Please design the cross plate that joins two arm plates and holds a round chuck base beneath it, adjustable for level. Datum: the chuck axis in the upper face.

The arm plates stand on that face, 15 mm thick, centred 92.5 mm left and right, with M6 threads at -45, 0 and 45 front to back. Two 4 mm pins per plate, at ±33, have to be fixed in your part. The base is 200 mm across, cut flat 85 mm to the right of the axis, and hangs 1 mm below. It has six M4 threads on a 160 mm circle, the first at the left, and needs a pushing point midway between each pair, at 375 N each. A 60 mm hose flange and its screws stand up in the middle. Around them the base has four 20 mm light holes on a 100 mm circle, which must stay uncovered. M6 screws with 10 mm heads pass down on a 180 mm circle at 45°. Parts on the base begin 87 mm behind and 90 mm in front.

A central 100 N may bend it 0.05 mm. Clean room; 40 a year.

Stiffness around a large central opening decides the material. With a 120 mm opening in a plate 170 mm deep, two 25 mm strips carry the load across 185 mm. In 9 mm steel they sag about 0.02 mm; aluminium would sag 0.06 mm and fail.

The blank is laser cut, ground on both faces so that the arm plates stand square, then drilled on the mill and nickel plated. At 170 mm deep it ends 2 mm short of the nearest parts on the base.

The six M6 heads are sunk 6.3 mm from below, because on the left the base passes only 1 mm under them. Pull screws have 4.5 mm clearance holes. Between them six M4 threads take jack screws, with the full 9 mm of steel to hold them. Four 15 mm holes let the chuck screws and their heads through. The dowel holes are reamed to 3.98 mm for a press fit and stay blind.

The model, in FreeCAD:

```python
"""Carrier."""

import math
import FreeCAD as App
import Part
from FreeCAD import Vector

CLEAR = {3: 3.4, 4: 4.5, 5: 5.5, 6: 6.6}
DRILL_POINT = 118
SIDE_T = 15
SIDE_GAP = 170
TIP_SCREWS = (-45, 0, 45)
TIP_DOWELS = (-33, 33)
DOWEL_DRILL = 3.8
DOWEL_TIGHT = (6.5, 3.98, 6)
OUTER = SIDE_GAP / 2 + SIDE_T
CARRIER_W, CARRIER_H, CARRIER_T, CARRIER_CORNER, OPENING_D = 2 * OUTER, 170, 9, 1, 120
SINK_D, SINK_DEPTH, ACCESS_D = 11, 6.3, 15
CARRIER_SCREWS = [(side * (OUTER - SIDE_T / 2), z) for side in (-1, 1) for z in TIP_SCREWS]
DOWELS = [(side * (OUTER - SIDE_T / 2), z) for side in (-1, 1) for z in TIP_DOWELS]
CHUCK_CIRCLE = 180
LEVEL_CIRCLE = 160  # six screws at 0.3 N m, locked by adhesive, pull the base against six jacks, which nuts lock


def ring(d, count, start=0):
    angles = [math.radians(start + i * 360 / count) for i in range(count)]
    return [(d / 2 * math.cos(a), d / 2 * math.sin(a)) for a in angles]


PULLS = ring(LEVEL_CIRCLE, 6)
JACKS = ring(LEVEL_CIRCLE, 6, 30)
CHUCK_HOLES = ring(CHUCK_CIRCLE, 4, 45)


def drilled(d, depth, finished=0, finished_depth=0):
    """The room of a blind hole below z = 0, with its drill point and its tapped or reamed length."""
    point = d / 2 / math.tan(math.radians(DRILL_POINT / 2))
    hole = Part.makeCylinder(d / 2, depth, Vector(0, 0, -depth))
    hole = hole.fuse(Part.makeCone(0, d / 2, point, Vector(0, 0, -depth - point)))
    if finished:
        hole = hole.fuse(Part.makeCylinder(finished / 2, finished_depth, Vector(0, 0, -finished_depth)))
    return hole.removeSplitter()


reamed = drilled(DOWEL_DRILL, *DOWEL_TIGHT)

carrier = Part.makeBox(CARRIER_W, CARRIER_H, CARRIER_T, Vector(-CARRIER_W / 2, -CARRIER_H / 2, -CARRIER_T))
corners = [e for e in carrier.Edges if abs(e.Length - CARRIER_T) < 1e-6]
carrier = carrier.makeChamfer(CARRIER_CORNER, corners)

holes = []
for d, places in (
    (OPENING_D, [(0, 0)]),
    (ACCESS_D, CHUCK_HOLES),
    (CLEAR[4], PULLS),
    (4, JACKS),
    (CLEAR[6], CARRIER_SCREWS),
):
    for x, y in places:
        holes.append(Part.makeCylinder(d / 2, CARRIER_T + 2, Vector(x, y, -CARRIER_T - 1)))
carrier = carrier.cut(holes)

# the screw heads sink into the underside
sinks = [Part.makeCylinder(SINK_D / 2, SINK_DEPTH + 1, Vector(x, y, -CARRIER_T - 1)) for x, y in CARRIER_SCREWS]
carrier = carrier.cut(sinks)

carrier = carrier.cut([reamed.translated(Vector(x, y, 0)) for x, y in DOWELS])

result = carrier.removeSplitter()
Part.show(result)
```
